We need a support for the circuit board at the rear of a slide-in fan module, 50,000 a year. Heights are from the bay floor, depths from the chassis face, widths from the centreline.

It fits between two steel rails, 1 mm thick and 12 high, whose inner faces are 84 mm apart. They run straight to a depth of 56.5, then turn inward. Only the rails may touch the bay floor. The fans end at depth 28, and their lower screw heads reach 31.7, no lower than 1.5 above the floor.

The board is 77 wide, from 37 to 56.5 deep, with its underside 4.2 high. It rests on three M3 self-clinching standoffs, 4 mm long overall and flush underneath, in 4.2 mm holes: two 30 mm either side at depth 50, one on the centreline at 41. Its connector is pushed and pulled with 50 N along the depth, 10.85 high. The board's ground runs through its screws to the rails.

The 50 N acts 10.15 mm above the middle of the sheet, so it tips the board and its standoffs with 0.51 N m. Over the 9 mm between the standoff rows, that is about 56 N up on one row and down on the other. A 1 mm sheet with both sides bent up takes this into the rails.

I use galvanised DX51D, stamped in a progressive die, because it spot-welds to the steel rails and carries the ground. The shelf is 83.8 wide, which leaves 0.1 a side to drop it in. Its underside lies 0.2 above the floor, so it never drags.

The flanges rise level with the rails' tops and double them from 32 to 54.5 deep. That gives the electrodes a flat lap, and ends short of the rails' turned tips. The floor runs on at both ends, from 30 to 58. The outer standoff holes lie 8 mm from the bends, so bending does not pull them oval.

The model, in FreeCAD:

```python
"""Shelf."""

import FreeCAD as App
import Part
from FreeCAD import Vector

T = 1
BEND_R = 0.8
BEND_OUT = BEND_R + T
WIDTH = 86
RAIL_H = 12
SHELF_Y, FLANGE_Y = (30, 58), (32, 54.5)
SHELF_Z = 0.2
SHELF_PLAY = 0.1
STANDOFF_D = 4.2
STANDOFFS = ((-30, 50), (30, 50), (0, 41))  # the third takes the docking connector's moment

X, Y, Z = Vector(1, 0, 0), Vector(0, 1, 0), Vector(0, 0, 1)


def fillet(shape, radius, direction, z):
    """Round the edges that run along direction and have their middle at height z."""
    edges = [
        e for e in shape.Edges
        if abs(e.tangentAt(e.FirstParameter).dot(direction)) > 0.999
        and abs(e.CenterOfMass.z - z) < 1e-4
    ]
    return shape.makeFillet(radius, edges)


def channel(width, height, length):
    """A sheet with both sides bent up; its underside is at 0."""
    x = width / 2
    outer = Part.makeBox(width, length, height, Vector(-x, 0, 0))
    inner = Part.makeBox(width - 2 * T, length, height - T, Vector(T - x, 0, T))
    return fillet(outer, BEND_OUT, Y, 0).cut(fillet(inner, BEND_R, Y, T))


width = WIDTH - 2 * (T + SHELF_PLAY)
height = RAIL_H - SHELF_Z
flanges = fillet(channel(width, height, FLANGE_Y[1] - FLANGE_Y[0]), T / 2, X, height)
flanges.translate(Vector(0, FLANGE_Y[0], 0))
standoff_holes = [Part.makeCylinder(STANDOFF_D / 2, T, Vector(x, y, 0)) for x, y in STANDOFFS]

plate_width = width - 2 * BEND_OUT
plate = Part.makeBox(
    plate_width, SHELF_Y[1] - SHELF_Y[0], T, Vector(-plate_width / 2, SHELF_Y[0], 0)
)
plate = fillet(plate, T, Z, T / 2)

result = plate.fuse(flanges).cut(standoff_holes).removeSplitter()
Part.show(result)
```
